On a covered robot track the arm stands on a saddle that straddles the hood. Design its side wall on the cable side.

Datum: the arm's axis, the track's centre line and the floor.

- Below: the carriage deck, 800 mm long. Its edge is 500 mm out, from 186 mm up to a milled top at 223 mm.
- Above: the saddle's top plate, 900 mm long, underside at 620 mm, welded on.
- Cross plates meet your inner face at 495 mm.
- Outside hang a chain bracket (M8 at x = -110 and 190, 255 mm high), a grease pump (M6 at x = -267 and -163, 326 mm high) and a junction box (M6 at x = -560, 222 and 338 mm high).

Loads: 13.5 kN down; in a crash up to 76 kN along the track and about 35 kN m of tipping. The saddle lifts off for service. 60 a year.

The wall should stand on the deck, not hang from screws. A step 5 mm deep and 37 mm high, milled into the inner face, rests on the deck's milled edge. Over 800 mm, 13.5 kN presses it with 3.4 MPa. There is 0.05 mm of side play, and a bevel below leads the saddle on.

It is 30 mm S355, plasma-cut; the step is milled and all holes but the lifting threads are drilled after the saddle is welded, so that heat does not shift them.

Five M16 screws of class 10.9 clamp it sideways to the deck. At about 110 kN each and a friction of 0.15 they hold 82 kN, against 76 kN along the track. A 16 mm dowel backs them up. Tipping pulls upward on the screws as well. Beside the 76 kN, friction has about 31 kN left for that. Even at the farthest screw, 0.77 m from the deck's end, this resists only 24 kN m, and the weight 5 kN m more, against 35 kN m. If this wall takes the whole crash, the screws slip and the dowel must hold; that case needs a test.

The plate runs out to x = -740, past the saddle's top, to carry the junction box. Two M10 threads, cut before welding, take lifting eyes for this plate alone, about 123 kg. The welded saddle must not hang from them: it weighs about 540 kg, and two M10 eyes carry 460 kg in a straight pull.

The part in FreeCAD (millimetres):

```python
"""Saddle cheek near: the side wall on the cable side. Lying flat: x runs along the track from the arm's axis, y is the height over the floor, and z points outward from the inner face, which stands 495 mm from the track's centre line."""

import FreeCAD as App
import Part
from FreeCAD import Vector

CLEAR = {4: 4.5, 6: 6.6, 8: 9, 10: 11, 12: 13.5, 16: 17.5, 20: 22}  # ISO 273, medium
DOWEL_PRESS = 15.98
EYE_D = 10  # threads for lifting eyes in the heavy plates
EDGE = 0.5  # lead-in of bores and shaft ends
SKIM = 3  # milled off each seat of a carriage or column once it is welded and relieved
BLOCK_H = 48
PAD_SEAT = 21
GUIDE_H = PAD_SEAT + BLOCK_H
PUMP_FIX = (52, -24)
BOX_FIX = 58
DECK_T = 40
COVERED_Z = 20
COVERED_MEMBER = (200, 100)
SADDLE_TOP = 660
SADDLE_T = 40
CHEEK_T = 30
CHEEK_ENDS = (-740, 480)
LEDGE = 5
LEDGE_PLAY = 0.05
LEDGE_LEAD = 2
CHEEK_XS, CHEEK_DOWEL_X, CHEEK_EYES = (-370, -290, -210, 280, 370), 325, [(-380, 560), (380, 560)]  # M16, class 10.9; the dowels are reamed at assembly
COVERED_PUMP = (-215, 350)
COVERED_BOX = (-560, 280)
COVERED_TOW = (-160, 240)
COVERED_TOW_FIX = (150, 255)


def holes(points, d):
    return [Part.makeCylinder(d / 2, CHEEK_T, Vector(x, y, 0)) for x, y in points]


def dowel_holes(points, d):
    leads = [Part.makeCone(d / 2, d / 2 + EDGE, EDGE, Vector(x, y, CHEEK_T - EDGE)) for x, y in points]
    return [hole.fuse(lead) for hole, lead in zip(holes(points, d), leads)]


def both(half, middle=0):
    return middle - half, middle + half


def pump_holes(x, y):
    return [(x + dx, y + PUMP_FIX[1]) for dx in both(PUMP_FIX[0])]


CHEEK_Z = COVERED_Z + COVERED_MEMBER[1] + GUIDE_H - SKIM
LEDGE_H = DECK_T - SKIM

depth = LEDGE + LEDGE_PLAY
top = SADDLE_TOP - SADDLE_T
profile = [
    (CHEEK_Z, depth + LEDGE_LEAD),
    (CHEEK_Z + LEDGE_LEAD, depth),
    (CHEEK_Z + LEDGE_H, depth),
    (CHEEK_Z + LEDGE_H, 0),
    (top, 0),
    (top, CHEEK_T),
    (CHEEK_Z, CHEEK_T),
]
points = [Vector(CHEEK_ENDS[0], y, z) for y, z in profile]
plate = Part.Face(Part.makePolygon(points + points[:1])).extrude(Vector(CHEEK_ENDS[1] - CHEEK_ENDS[0], 0, 0))

cuts = holes(CHEEK_EYES, EYE_D)
cuts += holes([(x, CHEEK_Z + LEDGE_H / 2) for x in CHEEK_XS], CLEAR[16])
cuts += dowel_holes([(CHEEK_DOWEL_X, CHEEK_Z + LEDGE_H / 2)], DOWEL_PRESS)
cuts += holes([(x, COVERED_TOW_FIX[1]) for x in both(COVERED_TOW_FIX[0], sum(COVERED_TOW) / 2)], 8)
cuts += holes(pump_holes(*COVERED_PUMP) + [(COVERED_BOX[0], y) for y in both(BOX_FIX, COVERED_BOX[1])], 6)

result = plate.cut(cuts)
Part.show(result)
```
